Inside a walking robot's pelvis, two upright servos need their upper flanges tied to the surrounding frame, and a power board must stand above them. Measure from the frame's middle and the front plate's inner face. The servo axes are at ±56, 53 back. Each flange has M2.5 threads 17.3 either side at 8 and 30 ahead of the axis, and 11 either side at 49.3 ahead. A lid 28 wide rises 3.5 above the flange, from 45.6 ahead to 13 behind. The side walls are 154 apart, with grooves 1 deep and 6.2 high; their M3 screws come in 34 back, the front plate's at ±74. The board's M3 posts, 8 high, stand at ±36, 6.5 and 59.5 back. Two leg plugs, 5.2 wide and 10.2 from front to back, hang 17.7 below the board with their leads: one 6 to the robot's left and 16.5 back, the other 27 to its right and 22 back. A battery begins 70 back. Each servo can twist with 10 N m. One piece a year.

Screws come in from three sides, so the plate must be thick enough for M3 threads in its edges. At 6 mm there is 1.5 mm of metal above and below each thread, and the plate fits the wall grooves. I mill it from 6061-T6, 156 wide to reach 1 mm into each groove, and 66 deep, which stays 4 mm off the battery.

Two slots, 28.6 wide and open to the rear, pass the servo lids, and all six flange screws of each servo are used against its 10 N m. The side thread lies 34 back, midway between two flange screws, where the strip beside the slot is only 7.7 mm wide; the tapped hole runs right through it. A 64 × 46 window lets the leg plugs through with at least 2.4 mm to spare, lightens the middle and leaves bars of 9 mm in front and 11 behind, which carry the board's posts. It is anodised black with the threads masked.

The model, in CadQuery:

```python
"""Bridge."""

import cadquery as cq

SIDES = (1, -1)  # the robot's left and right
M3 = 3.0
CLEAR_M25 = 2.7
DECK_TAP = 10  # tapped holes in the edges of decks
SERVO_HEAD = 13  # axis to the head end
SERVO_TAIL = 65.1 - SERVO_HEAD  # MX106
LID_W = 28
LID_SHORT = 6.5  # the lids end short of the tail
FLANGE_X = 17.3
FLANGE_YS = (-8, -30)
TAIL_X, TAIL_IN = 11, 2.8  # the pair of holes at the tail
LID_PLAY = 0.3
CUT_W = LID_W + 2 * LID_PLAY
HIP_X, YAW_Y = 56, 20
CAGE_W, CAGE_WALL = 160, 3  # four flat plates, screwed to the edges of the decks
CAGE_FRONT = -36
WINDOW_R = 3.5
DECK_T = 6
GROOVE = 1
DECK_X, DECK_Y0 = CAGE_W / 2 - CAGE_WALL + GROOVE, CAGE_FRONT + CAGE_WALL
CORNER_X = 74
SIDE_Y = 1  # the screws in the side plates
POWER_HOLES = [(s * 36, t * 26.5) for s in SIDES for t in SIDES]


def flange_points():
    sides = [(s * FLANGE_X, y) for s in SIDES for y in FLANGE_YS]
    return sides + [(s * TAIL_X, TAIL_IN - SERVO_TAIL) for s in SIDES]


def box(x0, x1, y0, y1):
    """A block between these bounds, as thick as the deck."""
    return (
        cq.Workplane("XY")
        .center((x0 + x1) / 2, (y0 + y1) / 2)
        .rect(x1 - x0, y1 - y0)
        .extrude(DECK_T)
    )


def servo_seat():
    """The opening for a servo's lid and horn, with the holes for its flange screws."""
    opening = (
        box(-CUT_W / 2, CUT_W / 2, LID_SHORT - LID_PLAY - SERVO_TAIL, 2 * SERVO_HEAD)
        .edges("|Z").edges("<Y").fillet(2.2)
    )
    screws = cq.Workplane("XY").pushPoints(flange_points()).circle(CLEAR_M25 / 2).extrude(DECK_T)
    return opening.union(screws)


def make_bridge():
    """Ties the upper flanges of the yaw servos to the cage, and carries the power board.
    y points backward from a line 33 behind the front plate's inner face; the underside is z = 0."""
    bridge = (
        box(-DECK_X, DECK_X, DECK_Y0, -DECK_Y0)
        .edges("|Z").fillet(2)
        .cut(box(-32, 32, -24, 22).edges("|Z").fillet(WINDOW_R))
        .cut(cq.Workplane("XY").pushPoints(POWER_HOLES).circle(M3 / 2).extrude(DECK_T))
    )
    for s in SIDES:
        bridge = bridge.cut(servo_seat().translate((s * HIP_X, YAW_Y, 0)))

    # tapped holes in the side and front edges
    for s in SIDES:
        side_tap = (
            cq.Workplane("YZ", origin=(s * DECK_X, SIDE_Y, DECK_T / 2))
            .circle(M3 / 2)
            .extrude(-s * DECK_TAP)
        )
        front_tap = (
            cq.Workplane("XZ", origin=(s * CORNER_X, DECK_Y0, DECK_T / 2))
            .circle(M3 / 2)
            .extrude(-DECK_TAP)
        )
        bridge = bridge.cut(side_tap).cut(front_tap)
    return bridge


result = make_bridge()
```
